This beam carries a shear's sheet clamp from the pivot end alone; the other end stays open. Datum: middle of the cut line, table top; x right, y rear, z up, mm.
- Fixed shaft at x −498, z 52: flats 36 apart, y −54 to −15. The beam slides on from the front.
- Tie plate on top, z 134: M16 at (−498,−35); 8 mm dowels at (−516,−35), (−448,−35).
- Clamp bar behind the beam, front face y −25: keys 8 x 40 at x −282, 176, z 40; M8 shoulder screws at x −306, z 23 and x 198, z 31.
- Eccentric's bush, 28 outside, 25 long, at x 7, z 76.4: pushes up with 1.5 kN.
- Return springs 16 across, on 10 mm studs, at x −119 and 133, y −15; feet at z 50 and 56.
- Lever's rest pin, 8 mm: x −53, z 79.
- 300 a year.

The clamp force bends the beam upward like a bracket, 505 mm from the shaft, so I want a tough casting: ductile iron GJS-600.

The root is 38 thick as far as x −400 and reaches up to the tie plate. Beyond it the beam is 26 thick. Near the root, at x −332, it is 71 high: 1.5 kN x 339 mm gives 0.51 kNm and about 24 MPa. The left shoulder screw's hole, at x −306, makes that about 26 MPa.

The fork's lower prong, 27 high, is worked hardest. Should the shaft's flats, 43 wide, hold the whole 1.5 kN x 505 mm = 0.76 kNm without help from the tie plate, they press on it with about 28 kN and bend it to some 170 MPa. That is about half of the iron's yield strength of 360 MPa.

A fork open to the left fits over the shaft's flats. The mould lies on the flat front face, which is milled first; everything else is taken from it. The clamp bar runs on three raised pads, so the rear face between them stays as cast. The middle pad also thickens the iron round the eccentric's bush.

Two lugs reach back for the return springs, with pockets drilled from above. The right pocket is shallower, so that its spring presses harder. The M16 thread and dowel holes sit in the root's top.

The part in CadQuery (millimetres):

```python
"""Hold-down beam. Origin: the middle of the cut line, in the table's top.

The places in z among the constants count from the floor, TABLE_H lower.
"""

from math import cos, radians, sin, sqrt
import cadquery as cq

DRAFT = 1
BLEND = 4
STOCK = 5
PAD_SLOPE = 45  # of the sides of low pads
SPOT_DEEP = 2
TABLE_L = 1280
TABLE_H = 750
REAR_RELIEF = 3
PIVOT_X, PIVOT_Z = -498, 802
SHAFT_FLATS = 36
TOWER_TOP = 884
CAP_BOLT_DEEP = 31
BEAM_FRONT, BEAM_T = -54, 26
BEAM_ROOT_T, BEAM_ROOT_END = 38, -400
BEAM_LEFT, FORK_END = -526, -442
BEAM_OUTLINE = [(BEAM_LEFT, 756), (247, 765), (208, 832), (138, 832), (134, 838), (88, 838), (78, 852), (-64, 852),
                (-74, 838), (-104, 838), (-108, 830), (-332, 829), (-367, 857), (-398, TOWER_TOP), (BEAM_LEFT, TOWER_TOP)]
BEAM_SCREW_Y = BEAM_FRONT + BEAM_ROOT_T / 2
BEAM_PINS = [(-18, BEAM_SCREW_Y), (50, BEAM_SCREW_Y)]
PIN_D, PIN_HOLE, PIN_DEEP = 8, 7.98, 14  # ISO 2338, driven in
BAR_H = 52
BAR_T = 20
BAR_FRONT = -25
BAR_LIFT = 5.5
SOLE_H = 4
BAR_Z = TABLE_H + BAR_LIFT + SOLE_H
BAR_TOP, BAR_Y = BAR_Z + BAR_H, BAR_FRONT + BAR_T / 2
BEAM_PAD_Y = BAR_FRONT - 0.2  # pads that guide the bar
BAR_GUIDES = [(-306, 773), (198, 781)]
BAR_KEY_XS, BAR_KEY_Z = (-282, 176), 790
BAR_KEY_W = 8
BAR_KEY_L = 40
BAR_KEY_DEEP = 4
BEAM_PADS = [((-326, -266), (762, 820)), ((-24, 38), (768, 849)), ((162, 212), (766, 818))]  # x and z
CAM_X, CAM_D = 7, 42
CAM_THROW = 2
CAM_BUSH_D = 28
CAM_FLAT, CAM_NOSE_R = 14.5, 6  # from the journal's axis; the flat opens the clamp wide
CAM_REST = 2  # degrees by which the flat stands tilted, so that the springs keep the open lever on its pin
CAM_NOSE_Y = CAM_NOSE_R - CAM_FLAT
CAM_NOSE_X = sqrt((CAM_D / 2 - CAM_NOSE_R) ** 2 - (CAM_THROW - CAM_NOSE_Y) ** 2)
CAM_Z = BAR_TOP + CAM_NOSE_R + CAM_NOSE_X * sin(radians(CAM_REST)) - CAM_NOSE_Y * cos(radians(CAM_REST))
STUD_XS = (CAM_X - 126, CAM_X + 126)
STUD_D = 10
STUD_HEAD_D = 24
NOTCH_FLOOR = 793
SPRING_LUG_W, SPRING_LUG_LOW, SPRING_LUG_TOP = 36, 795, 825
SPRING_D = 16
SPRING_SEATS = (800, 806)  # the right one is higher: its spring carries the bar's overhang, so that the bar hangs level
SPRING_SPOT_D, SPRING_POCKET_D, STUD_HOLE_D = STUD_HEAD_D + 4, SPRING_D + 1, STUD_D + 1
LEVER_D = 14
LEVER_LEAN = 13.5
REST_PIN_R = 59
BAR_TAP_DEEP = 17
OIL_HOLE_D, OIL_HOLE_Z = 8, 819
PITCH = {3: 0.5, 5: 0.8, 6: 1, 8: 1.25, 10: 1.5, 12: 1.75, 16: 2, 20: 2.5}


def tap(work, places, d, depth):
    """Blind threads, with the core drilled two pitches deeper."""
    work = work.pushPoints(places).hole(d, depth)
    return work.pushPoints(places).hole(round(d - PITCH[d], 1), depth + 2 * PITCH[d])


def raised(y, xs, zs, height, angle, radius=None):
    """A drafted boss between two pairs of limits, standing to the rear of y."""
    sketch = cq.Sketch().rect(xs[1] - xs[0], zs[1] - zs[0])
    if radius:
        sketch = sketch.vertices().fillet(radius).reset()
    return (
        cq.Workplane("XZ", origin=(sum(xs) / 2, y, sum(zs) / 2))
        .placeSketch(sketch)
        .extrude(-height, taper=angle)
    )


def turned(u, v, angle):
    return u * cos(radians(angle)) - v * sin(radians(angle)), u * sin(radians(angle)) + v * cos(radians(angle))


REST_PIN_X, REST_PIN_Z = (a + b for a, b in zip((CAM_X, CAM_Z), turned(-REST_PIN_R, -(LEVER_D + PIN_D) / 2, -LEVER_LEAN)))


def beam_casting():
    """It lies on its front face, which is machined."""
    rear, top = BEAM_FRONT + BEAM_T, TOWER_TOP - TABLE_H
    casting = cq.Workplane("XY").box(TABLE_L, BEAM_T, 3 * top).translate((0, BEAM_FRONT + BEAM_T / 2, top / 2))
    # The thick root, and lugs for the return springs
    casting = casting.union(
        raised(rear, (BEAM_LEFT - 20, BEAM_ROOT_END), (-20, top + 20), BEAM_ROOT_T - BEAM_T, 10)
    )
    for x in STUD_XS:
        lug = raised(rear, (x - SPRING_LUG_W / 2, x + SPRING_LUG_W / 2),
                     (SPRING_LUG_LOW - TABLE_H, SPRING_LUG_TOP + SPOT_DEEP - TABLE_H),
                     -rear - REAR_RELIEF, DRAFT, 5)
        casting = casting.union(lug.faces(">Y").edges().fillet(3))
    # The hollow edges round the root and the lugs
    casting = casting.edges(
        cq.selectors.BoxSelector((-600, rear - 1, -100), (600, rear + 1, 200), boundingbox=True)
    ).fillet(BLEND)
    # Three pads on which the clamp bar runs
    for xs, (low, high) in BEAM_PADS:
        casting = casting.union(
            raised(rear, xs, (low - TABLE_H, high - TABLE_H), BEAM_PAD_Y - rear, PAD_SLOPE, 10)
        )
    shape = [(x, z - TABLE_H) for x, z in BEAM_OUTLINE[:-1]]
    shape += [(BEAM_OUTLINE[-2][0] - STOCK, top + STOCK), (BEAM_LEFT, top + STOCK)]
    sketch = cq.Sketch().polygon(shape + shape[:1]).vertices("not >Y").fillet(3).reset()
    outline = (
        cq.Workplane("XZ", origin=(0, BEAM_FRONT - STOCK, 0))
        .placeSketch(sketch)
        .extrude(BEAM_FRONT - STOCK, taper=DRAFT)
    )
    return casting.intersect(outline)


cam_z, top = CAM_Z - TABLE_H, TOWER_TOP - TABLE_H
top_face = cq.Workplane("XY", origin=(0, 0, top))
front_face = cq.Workplane("XZ", origin=(0, BEAM_FRONT, 0))
pad_face = cq.Workplane("ZX", origin=(0, BEAM_PAD_Y, 0))  # its points are (z, x)

# The top is machined
beam = beam_casting().intersect(
    cq.Workplane("XY").box(TABLE_L, -BEAM_FRONT, top).translate((0, BEAM_FRONT / 2, top / 2))
)
beam = (
    beam.copyWorkplane(front_face)
    .pushPoints([(BEAM_LEFT, PIVOT_Z - TABLE_H)])
    .slot2D(2 * (FORK_END - BEAM_LEFT), SHAFT_FLATS)
    .cutBlind(-BEAM_ROOT_T)
)
beam = tap(beam.copyWorkplane(top_face), [(PIVOT_X, BEAM_SCREW_Y)], 16, CAP_BOLT_DEEP)
beam = beam.pushPoints([(PIVOT_X + x, y) for x, y in BEAM_PINS]).hole(PIN_HOLE, PIN_DEEP + 2)
# Pockets for the return springs
for x, seat in zip(STUD_XS, SPRING_SEATS):
    for d, floor in ((SPRING_SPOT_D, SPRING_LUG_TOP), (SPRING_POCKET_D, seat), (STUD_HOLE_D, NOTCH_FLOOR)):
        beam = beam.pushPoints([(x, BAR_Y)]).hole(d, TOWER_TOP - floor)
beam = (
    beam.copyWorkplane(front_face)
    .pushPoints([(STUD_XS[0], OIL_HOLE_Z - TABLE_H)])
    .hole(OIL_HOLE_D, BAR_Y - BEAM_FRONT)
    .pushPoints([(REST_PIN_X, REST_PIN_Z - TABLE_H)])
    .hole(PIN_HOLE, PIN_DEEP + 2)
)
# Seat 28 H7 of the eccentric's bush
beam = beam.copyWorkplane(pad_face).pushPoints([(cam_z, CAM_X)]).cskHole(CAM_BUSH_D, CAM_BUSH_D + 1, 90)
through, blind = [(z - TABLE_H, x) for x, z in BAR_GUIDES]
beam = beam.pushPoints([through]).hole(8, BEAM_ROOT_T)
beam = tap(beam, [blind], 8, BAR_TAP_DEEP)
# Seats of the two DIN 6885 keys that guide the clamp bar
beam = (
    beam.copyWorkplane(cq.Workplane("XZ", origin=(0, BEAM_PAD_Y, 0)))
    .pushPoints([(x, BAR_KEY_Z - TABLE_H) for x in BAR_KEY_XS])
    .slot2D(BAR_KEY_L, BAR_KEY_W, 90)
    .cutBlind(BAR_KEY_DEEP)
)

result = beam
```
